The piston joins an actuator's ball nut to its hollow rod. Datum: the rod's rear end face.
- Rod: 25 mm outside, M22 x 1 inside, 11 mm deep. A ring carrier on the screw's tip, 18.3 mm in diameter, comes within 11.5 mm ahead of the datum.
- Ball nut: 24 x 40 mm on a 12 mm screw, with a keyway 4 mm wide, 2 mm deep and 20 mm long, at the middle of its length, for a 4 x 6 mm pin. A ring, M27 x 1 and 7.5 mm long, clamps it from the rear.
- Tube bore 38 mm; soft stops 413 mm apart. Stroke 350 mm plus 2 mm at each end.
- Two half shoes: 33 mm inside, 14.8 mm wide, each with a 4.1 mm peg 4.3 mm long at its middle.
- Switch magnet: arc of 170 degrees, 31 to 36.6 mm diameter, 7 mm wide.
- The rod's inside must breathe.
- 1,740 N and 1.5 N m at peak; 3,000 a year.

The stops fix the length: 413 - 354 = 59 mm. The piece moves with the load and sees little stress, so it is turned from 6061-T6. At the spigot's relief, 20.6 mm outside and 14 mm inside, 179 mm² carry the peak at 10 MPa.

The nut sits in a 24.03 mm bore against a shoulder at 11 mm. The M27 x 1 thread behind it is cut in the same chucking, so the ring presses squarely. The ring ends 0.5 mm below the rear face, and the stop meets the piston alone.

Lands of 37 mm stay 0.5 mm off the tube, so only the shoes touch it. Their groove is 33 mm in diameter and 15 mm wide, with 4.5 mm of wall over the nut. The key pin's hole opens into this groove at 45 degrees, where a shoe shuts the pin in. A 4 mm vent leaves through the magnet's groove, on the side without magnet. The 10 mm spigot clears the ring carrier on the screw's tip by 1.5 mm.

CAD program (build123d, mm):

```python
"""Piston. Z runs rearward from the rod's rear end face, and Y is up."""

from build123d import *

STROKE = 350
OVERTRAVEL = 2  # at each end, up to the bumper
LEAD_IN = 0.5
EDGE = 0.3
THREAD_RELIEF = 1.4  # a fine thread's relief and lead-in lie this far under its diameter
RELIEF_WIDTH = 2.5
TUBE_LENGTH = STROKE + 126
COVER_AT, COVER_LENGTH = 4.5, 25.5
REAR_SEAT_DEPTH = 31
BUMPER_THICK = 4
RECESS_DEPTH = 3
ROD_THREAD = 22
SPIGOT_LENGTH = 10
PISTON_D, PISTON_WAIST, PISTON_TAIL_D, PISTON_LAND, PISTON_BORE = 37, 34, 35.5, 3, 14
PISTON_VENT = 4  # the hollow rod breathes here, and not through the ball nut
MAGNET_BORE = 31
MAGNET_WIDTH = 7
MAGNET_GLUE = 0.1
SHOE_SEAT = 33
SHOE_GROOVE = 15
PEG_HOLE = 4
BALL_NUT_D, BALL_NUT_LENGTH, BALL_NUT_PLAY, BALL_NUT_OUT = 24, 40, 0.03, 2.5
NUT_KEYWAY = 4
NUT_PIN_ANGLE = 45
NUT_PIN_PLAY = 0.03
RETAINER_THREAD = 27
RETAINER_LENGTH = 7.5
RETAINER_SUNK = 0.5
FRONT_SEAT_DEPTH = COVER_AT + COVER_LENGTH
HOUSING_AT = TUBE_LENGTH - REAR_SEAT_DEPTH
STOPPER_AT = HOUSING_AT + RECESS_DEPTH
FRONT_STOP = FRONT_SEAT_DEPTH - RECESS_DEPTH + BUMPER_THICK
REAR_STOP = STOPPER_AT - BUMPER_THICK
PISTON_AT = FRONT_STOP + STROKE + OVERTRAVEL
PISTON_LENGTH = REAR_STOP - OVERTRAVEL - PISTON_AT
RETAINER_Z = PISTON_LENGTH - RETAINER_SUNK - RETAINER_LENGTH
BALL_NUT_Z = RETAINER_Z - BALL_NUT_LENGTH
SHOE_Z = RETAINER_Z - BALL_NUT_OUT - SHOE_GROOVE
NUT_PIN_Z = SHOE_Z + NUT_KEYWAY
FROM_BASE = (Align.CENTER, Align.CENTER, Align.MIN)


def half_section(outside, bore=None):
    """The sketch of a turned piece, from its outline and its bore, both in rising z."""
    inside = bore or [(0, outside[0][1]), (0, outside[-1][1])]
    with BuildSketch(Plane.XZ) as section:
        Polygon(*[(d / 2, z) for d, z in inside[:1] + outside + inside[:0:-1]], align=None)
    return section.sketch


def barrel(d, start, end, first=LEAD_IN, last=LEAD_IN):
    """A plain outside diameter with a chamfer at either end."""
    return [(d - 2 * first, start)] * bool(first) + [(d, start + first), (d, end - last)] + [(d - 2 * last, end)] * bool(last)


def bored(d, start, end, first=LEAD_IN, last=LEAD_IN):
    """A plain bore with a chamfer at either mouth."""
    return [(d + 2 * first, start)] * bool(first) + [(d, start + first), (d, end - last)] + [(d + 2 * last, end)] * bool(last)


MAGNET_SEAT = MAGNET_BORE - MAGNET_GLUE
MAGNET_END = PISTON_LAND + MAGNET_WIDTH + 2 * MAGNET_GLUE
VENT_Z = (PISTON_LAND + MAGNET_END) / 2
WAIST_END = SHOE_Z - PISTON_LAND
PEG_Z = SHOE_Z + SHOE_GROOVE / 2
PISTON_OUTSIDE = [*barrel(ROD_THREAD, -SPIGOT_LENGTH, -RELIEF_WIDTH, THREAD_RELIEF / 2, 0), *barrel(ROD_THREAD - THREAD_RELIEF, -RELIEF_WIDTH, 0, 0, 0),
                  *barrel(PISTON_D, 0, PISTON_LAND, LEAD_IN, 0), *barrel(MAGNET_SEAT, PISTON_LAND, MAGNET_END, 0, 0),
                  *barrel(PISTON_D, MAGNET_END, MAGNET_END + PISTON_LAND, 0, 0), *barrel(PISTON_WAIST, MAGNET_END + PISTON_LAND, WAIST_END, 0, 0),
                  *barrel(PISTON_D, WAIST_END, SHOE_Z, 0, 0), *barrel(SHOE_SEAT, SHOE_Z, SHOE_Z + SHOE_GROOVE, 0, 0),
                  *barrel(PISTON_TAIL_D, SHOE_Z + SHOE_GROOVE, PISTON_LENGTH, 0)]
NUT_SEAT_END = RETAINER_Z - BALL_NUT_OUT
RETAINER_RELIEF_D = RETAINER_THREAD + 0.4
PISTON_INSIDE = [*bored(PISTON_BORE, -SPIGOT_LENGTH, BALL_NUT_Z, LEAD_IN, 0), *bored(BALL_NUT_D + BALL_NUT_PLAY, BALL_NUT_Z, NUT_SEAT_END, 0),
                 *bored(RETAINER_RELIEF_D, NUT_SEAT_END, NUT_SEAT_END + RELIEF_WIDTH, 0, 0), *bored(RETAINER_THREAD, NUT_SEAT_END + RELIEF_WIDTH, PISTON_LENGTH, 0, EDGE)]


def radial(z, turn=0.0, r=0.0):
    """A place at this z and radius whose own Z points outward: straight up (+Y), or turned from there about the axis."""
    return Rotation(0, 0, turn) * Location((0, r, z), (-90, 0, 0))


with BuildPart() as piston:
    revolve(half_section(PISTON_OUTSIDE, PISTON_INSIDE), Axis.Z)
    with Locations(radial(PEG_Z)):
        Hole(PEG_HOLE / 2)
    with Locations(radial(NUT_PIN_Z, NUT_PIN_ANGLE)):
        Cylinder((NUT_KEYWAY + NUT_PIN_PLAY) / 2, PISTON_D, align=FROM_BASE, mode=Mode.SUBTRACT)
    with Locations(radial(VENT_Z)):
        Cylinder(PISTON_VENT / 2, PISTON_D, align=FROM_BASE, mode=Mode.SUBTRACT)

result = piston.part
```
